This part is the mating face and terminal carrier of a 250 V plug, 200,000 a year. From its mouth and the key's angle, the socket needs a shroud 43.5 mm outside, at least 37.9 inside and 37 deep, and a key 6 wide and 3 high. Pins enter from behind on a 17.5 mm circle: earth at 0°, live at 120° and 240°. Their seats are 7.5 and 5.5 mm, with knurl crests about 0.15 mm a side above that, shoulders lie at 45 mm, and barrels of 9 and 8 mm end at 61. Screws point round the circle and need a 6.6 mm screwdriver way. Each pin sees 50 N both ways. A rear housing closes by a 35° turn against a floor at 48.3 mm. Its three ledges, 22.2 mm from the axis, face rearward at 44.6 and stop at 90°, 210° and 330°. Its sprung catch, tip 10 mm beside the key's plane, must bar the return. Its collar has a bore of 24.2 mm radius round the lugs. Inside, a tapered lip, 40.08 mm across at 45.3 mm and 41.08 at the floor, wedges into this part's spigot against splashes, and a ring at 61.3 mm backs the pins' barrels.

Live metal sits in this part, so it is flame-retardant PA6 V0, injection moulded. One core forms the shroud, which widens from 37.9 mm at the floor toward the mouth for draft. Two jaws, drawn square to the key's direction, form the outside up to the flange, including the 42 mm neck between its two 43.5 mm bands, and reach under the lugs. The rating panel's side steps run parallel to their pull. The lugs' ends and the nib's sides run along the plug, so the mould's rear half forms them and draws off rearward.

The floor is 2.7 mm thick. Bosses rise from it to 45 mm to carry the pins' shoulders, and their holes are 0.08 mm under the seats for a press fit, in which the knurl's crests bite about 0.19 mm a side. The shoulders take the pull of unplugging; if the push of plugging in shifts a pin, the rear housing's ring stops it after 0.3 mm. Round each barrel stands a pocket with walls of at least 1.4 mm, open to the rear for the mould and to one side for the screwdriver.

Three lugs, 3 mm thick, reach 24 mm from the axis, so they overlap the ledges by 1.8 mm. A nib stands 0.5 mm beyond the catch's tip, which leaves it room to drop when both mouldings vary.

The model, in CadQuery:

```python
"""Front housing."""

from math import cos, radians, sin, sqrt, tan
import cadquery as cq

DRAFT = 0.6
PLAY = 0.2
SHROUD_R, SHROUD_BORE_R, SHROUD_DEPTH = 43.5 / 2, 37.9 / 2, 37
KEY_W, KEY_H = 6, 3
PIN_CIRCLE_R, LIVE_D, EARTH_D = 17.5 / 2, 5, 7
BAND_L, NECK_R = 9, 21
PANEL_Z, PANEL_L, PANEL_W, PANEL_DEPTH = 21.3, 21.5, 30, 0.3  # rating panel
STEP_Z, FLANGE_END, FLANGE_R = 33.8, 39.7, 25.6
TAB_R, TAB_TIP = 6.5, 29.5
SPIGOT_R, SPIGOT_BORE_R = 22, 20
SHOULDER_Z, POCKET_END, POCKET_L, POCKET_WALL = 45, 60.5, 5.5, 1.4  # terminal pockets
DRIVER_WAY_W = 6.6  # takes an insulated screwdriver with a 5.5 blade
LUGS = 3
STOP_ANGLE = 90
WINDOW_END = 48.3
LUG_Z = 44.6
LUG_T = 3
LUG_R = 24
LUG_ARC = 24
LUG_PLAY_ARC = 0.3
LIP_H, LIP_R = 3, 20.5  # the flare in the spigot's mouth, which takes the rear housing's tapered lip
CATCH_TIP = 10
CATCH_ROOM = 0.5  # between the catch's tip and the nib, toward which the tip swings as it lifts
NIB_Y = CATCH_TIP + CATCH_ROOM
NIB_W = 2.5
COLLAR_R = 26.5
KNURL_OVER = 0.5
KNURL_GRIP = 0.08
LIVE_BARREL_D = 8
EARTH_BARREL_D = 9
STOPS = [STOP_ANGLE + i * 360 // LUGS for i in range(LUGS)]
EARTH_SPOT, *LIVE_SPOTS = [
    cq.Location((0, 0, 0), (0, 0, 1), angle) * cq.Location((PIN_CIRCLE_R, 0, 0)) for angle in (0, 120, 240)
]  # at each, y runs round the plug, toward the screwdriver
CONTACTS = [*((spot, LIVE_D, LIVE_BARREL_D) for spot in LIVE_SPOTS), (EARTH_SPOT, EARTH_D, EARTH_BARREL_D)]


def lean(height):
    """What the draft adds over a height."""
    return height * tan(radians(DRAFT))


def section(*corners):
    """A face through corners (r, z), or (r, z, radius) where they are rounded."""
    points = [c[:2] for c in corners]
    sketch = cq.Sketch().polygon([*points, points[0]])
    for r, z, radius in (c for c in corners if len(c) == 3):
        sketch = sketch.reset().vertices(cq.selectors.NearestToPointSelector((r, z, 0))).fillet(radius)
    return sketch.reset()


def turned(angle, r):
    return r * cos(radians(angle)), r * sin(radians(angle))


def sector(start, arc):
    """The corners of a slice that reaches from the axis to beyond the collar."""
    return [(0, 0), turned(start, 2 * COLLAR_R), turned(start + arc, 2 * COLLAR_R)]


def rim(r, y):
    """The point at a height y on a circle round the axis."""
    return sqrt(r**2 - y**2), y


def keyhole(z, r, way_w, way_l):
    """The outline of a round bore with a straight way out of it along y."""
    y = sqrt(r**2 - (way_w / 2) ** 2)
    return (
        cq.Workplane(origin=(0, 0, z))
        .moveTo(-way_w / 2, y)
        .threePointArc((0, -r), (way_w / 2, y))
        .lineTo(way_w / 2, way_l)
        .lineTo(-way_w / 2, way_l)
        .close()
    )


def terminal_pocket(barrel_d):
    """A wall round a barrel, open to the rear and toward the screwdriver, and the boss that grips the knurl."""
    height = POCKET_END - FLANGE_END
    bore_r, way_w, wall = (barrel_d + PLAY) / 2 + lean(POCKET_END - SHOULDER_Z), DRIVER_WAY_W + 2 * lean(height), POCKET_WALL + lean(height)
    outside = keyhole(FLANGE_END, bore_r + wall, way_w + 2 * wall, POCKET_L).extrude(height, taper=DRAFT)
    inside = keyhole(POCKET_END, bore_r, way_w, 2 * POCKET_L).extrude(-height, taper=DRAFT)
    boss = cq.Workplane(origin=(0, 0, FLANGE_END)).circle(bore_r + 0.6).extrude(SHOULDER_Z - FLANGE_END, taper=DRAFT)
    return outside.cut(inside).union(boss)


spigot_l = WINDOW_END - FLANGE_END
panel = (
    cq.Workplane(origin=(0, 0, PANEL_Z))
    .box(PANEL_W, SHROUD_R, PANEL_L, centered=(True, False, True))
    .edges("|Y")
    .fillet(2.5)
    .cut(cq.Workplane().circle(NECK_R - PANEL_DEPTH).extrude(STEP_Z))
)
profile = section(
    (0, SHROUD_DEPTH), (SHROUD_BORE_R, SHROUD_DEPTH, 0.4), (SHROUD_BORE_R + lean(SHROUD_DEPTH), 0, 0.5), (SHROUD_R, 0, 0.5),
    (SHROUD_R, BAND_L), (NECK_R, BAND_L + 0.8), (NECK_R, STEP_Z - 0.7), (SHROUD_R, STEP_Z, 0.8), (SHROUD_R, SHROUD_DEPTH, 0.4),
    (FLANGE_R, SHROUD_DEPTH + 0.1, 0.8), (FLANGE_R, FLANGE_END - 0.1, 0.8), (SPIGOT_R, FLANGE_END, 0.4), (SPIGOT_R - lean(spigot_l), WINDOW_END, 0.3),
    (LIP_R, WINDOW_END, 0.3), (SPIGOT_BORE_R, WINDOW_END - LIP_H), (SPIGOT_BORE_R - lean(spigot_l), FLANGE_END, 0.5), (0, FLANGE_END))
housing = cq.Workplane("XZ").placeSketch(profile).revolve(360, (0, 0, 0), (0, 1, 0)).cut(panel)

# key
key_x = SHROUD_R + KEY_H - KEY_W / 2
key = (
    cq.Workplane()
    .moveTo(key_x - KEY_H / 2, -KEY_W / 2)
    .lineTo(key_x, -KEY_W / 2)
    .threePointArc((key_x + KEY_W / 2, 0), (key_x, KEY_W / 2))
    .lineTo(key_x - KEY_H / 2, KEY_W / 2)
    .close()
    .extrude(BAND_L)
)
housing = housing.union(key)

# thumb tab
tab = (
    cq.Workplane(origin=(0, 0, SHROUD_DEPTH + 0.3))
    .moveTo(TAB_TIP - TAB_R, -TAB_R)
    .threePointArc((TAB_TIP, 0), (TAB_TIP - TAB_R, TAB_R))
    .close()
    .extrude(FLANGE_END - SHROUD_DEPTH - 0.6)
)
housing = (
    housing.union(tab)
    .edges("%CIRCLE")
    .filter(lambda edge: abs(edge.radius() - TAB_R) < 0.01)
    .fillet(0.5)
)

# bayonet lugs
lug_ring = cq.Workplane(origin=(0, 0, LUG_Z)).circle(LUG_R).circle(SPIGOT_R - 1).extrude(LUG_T)
for stop in STOPS:
    lug = (
        cq.Workplane(origin=(0, 0, LUG_Z))
        .polyline(sector(stop - LUG_ARC, LUG_ARC - LUG_PLAY_ARC))
        .close()
        .extrude(LUG_T)
        .intersect(lug_ring)
    )
    housing = housing.union(lug)

# the nib that the catch drops behind
nib = (
    cq.Workplane(origin=(0, 0, FLANGE_END - 0.2))
    .moveTo(*rim(SPIGOT_R - 1, NIB_Y))
    .lineTo(*rim(LUG_R, NIB_Y))
    .threePointArc(rim(LUG_R, NIB_Y + NIB_W / 2), rim(LUG_R, NIB_Y + NIB_W))
    .lineTo(*rim(SPIGOT_R - 1, NIB_Y + NIB_W))
    .close()
    .extrude(LUG_Z + LUG_T - FLANGE_END, taper=DRAFT)
)
housing = housing.union(nib)

for spot, d, barrel_d in CONTACTS:
    pin_hole = cq.Workplane().circle((d + KNURL_OVER - KNURL_GRIP) / 2).extrude(SHOULDER_Z)
    housing = housing.union(cq.Workplane(obj=terminal_pocket(barrel_d).val().moved(spot)))
    housing = housing.cut(cq.Workplane(obj=pin_hole.val().moved(spot)))

result = housing
```
